A cargo hook under a drone swings 30° fore and aft on a cross pin, and a pair of these lugs holds the pin. Take the pin's axis as datum. They hang from the flat underside of an aluminium tube 60 mm wide, 22 mm above it. The hook's eye is 58 mm wide, and its shoulders begin 26 mm below the axis.

The pin is a shoulder screw, 12 mm in diameter with a shoulder 80 mm long. Its nut must tighten on the shoulder without bending the lugs. The load is 200 kg, which a sharp climb raises to 2.9 kN over both lugs. It works outdoors in rain and dust, and 120 lugs a year are wanted.

The pin's shoulder settles the thickness. Out of 80 mm, the eye takes 58 mm, so two lugs of 10 mm leave room for play beside the eye and a little for the nut to close on the shoulder.

Strength then takes care of itself: 1.45 kN on a 12 × 10 mm bearing is 12 MPa. Flat 6061 plate, cut by laser, welds to the tube and needs no other shaping.

The top edge is 54 mm long, which leaves 3 mm of the tube's width at each end for the weld. From there the sides taper to a round end of 15 mm radius about the pin. Being concentric, it keeps 11 mm from the hook's shoulders at every angle of swing, and leaves 9 mm of metal under the hole. Both lugs are reamed in line after welding, so the pin slides in freely.

CAD program (CadQuery, mm):

```python
"""Hook lug."""

import math
import cadquery as cq

FLOOR_BEARER, FLOOR_Z = (60, 40, 4), 770
HOOK_Z = 708
HOOK_PIN = (12, 80)
HOOK_EYE_R = 14
HOOK_LUG_T = 10


def make_hook_lug():
    """Two are welded under the floor bearer."""
    top_x = FLOOR_BEARER[0] / 2 - 3
    top_y = FLOOR_Z - FLOOR_BEARER[1] - HOOK_Z
    eye_r = HOOK_EYE_R + 1
    eye_x = eye_r * math.cos(math.radians(20))
    eye_y = -eye_r * math.sin(math.radians(20))
    return (
        cq.Workplane("XY")
        .moveTo(-top_x, top_y)
        .lineTo(-eye_x, eye_y)
        .threePointArc((0, -eye_r), (eye_x, eye_y))
        .lineTo(top_x, top_y)
        .close()
        .moveTo(0, 0)
        .circle(HOOK_PIN[0] / 2)
        .extrude(HOOK_LUG_T)
    )


result = make_hook_lug()
```
